In the floor of the forearm's fork is a round hole through which a long key reaches the eight screws that hold the forearm. After that the hole must be shut against dust and splashes, yet open again for service, from the front only.

Distances are behind the wrist centre. The hole is bored 58 mm from the fork's floor at 57 down to a shoulder at 64. Beyond the shoulder it is as cast, 54 mm across. A motor starts at 71.5.

The closure also carries the wrist's rubber stop, which is bonded to its front face. The rubber's base is 54 × 58 mm and belongs at 55.5. It has a pip in the middle, 4.8 mm across and 3 mm long, to centre it. When the wrist runs into the rubber, up to about 1.2 kN pushes the closure inward. One per robot, 500 a year.

A stiff disc that presses in and can be pulled out again does all three jobs. It is turned from 6061-T6, light and of much the same expansion as the cast forearm, then tapped.

The disc is 58.05 mm across for the 58 mm bore, a light press that seals without screws. It is 8.5 mm thick, so from the shoulder at 64 its face comes to 55.5, where the rubber belongs. The 1.2 kN goes into the shoulder: over the 284 mm² that the disc's 0.4 mm chamfer leaves in contact that is 4.2 MPa, and the press fit carries none of it.

In the middle of the front is a blind M6 thread. The rubber's pip sits in it, and once the rubber is off, a screw there pulls the cap. The thread's drill goes 8.5 mm deep, which would break through the disc. A step behind it, 50 × 3 mm, keeps the hole closed. It passes the 54 mm opening and stays 4.5 mm from the motor.

The model, in FreeCAD:

```python
"""Throat cap. z = 0 is the back of its step, 67 mm behind the wrist centre, and z points forward to the rubber."""

import FreeCAD as App
import Part
from FreeCAD import Vector

X = Vector(1, 0, 0)
Z = Vector(0, 0, 1)
CHAMFER = 0.4
PITCH = {6: 1}

THROAT_HOLE = 58
THROAT_SEAT = -64
A5_BUFFER_X = -55.5
THROAT_CAP = ((50, 3), (THROAT_HOLE + 0.05, 3 + A5_BUFFER_X - THROAT_SEAT))


def spin(points):
    """Revolves (r, z) corners into a solid."""
    corners = [X * r + Z * z for r, z in points]
    profile = Part.Face(Part.makePolygon(corners + corners[:1]))
    return profile.revolve(Vector(0, 0, 0), Z, 360)


def tap(at, d, depth, more):
    """The tool for a thread down from its mouth, with its core drilled deeper."""
    thread = Part.makeCylinder(d / 2, depth, at, -Z)
    core = Part.makeCylinder((d - PITCH[d]) / 2, more, at, -Z)
    return thread.fuse(core)


(step_d, step_top), (cap_d, cap_top) = THROAT_CAP

cap = spin([
    (0, 0),
    (step_d / 2 - CHAMFER, 0),
    (step_d / 2, CHAMFER),
    (step_d / 2, step_top),
    (cap_d / 2 - CHAMFER, step_top),
    (cap_d / 2, step_top + CHAMFER),
    (cap_d / 2, cap_top - CHAMFER),
    (cap_d / 2 - CHAMFER, cap_top),
    (0, cap_top),
])

# blind; it centres the buffer, and the cap is pulled by it
result = cap.cut(tap(Z * cap_top, 6, 7, 8.5)).removeSplitter()
Part.show(result)
```
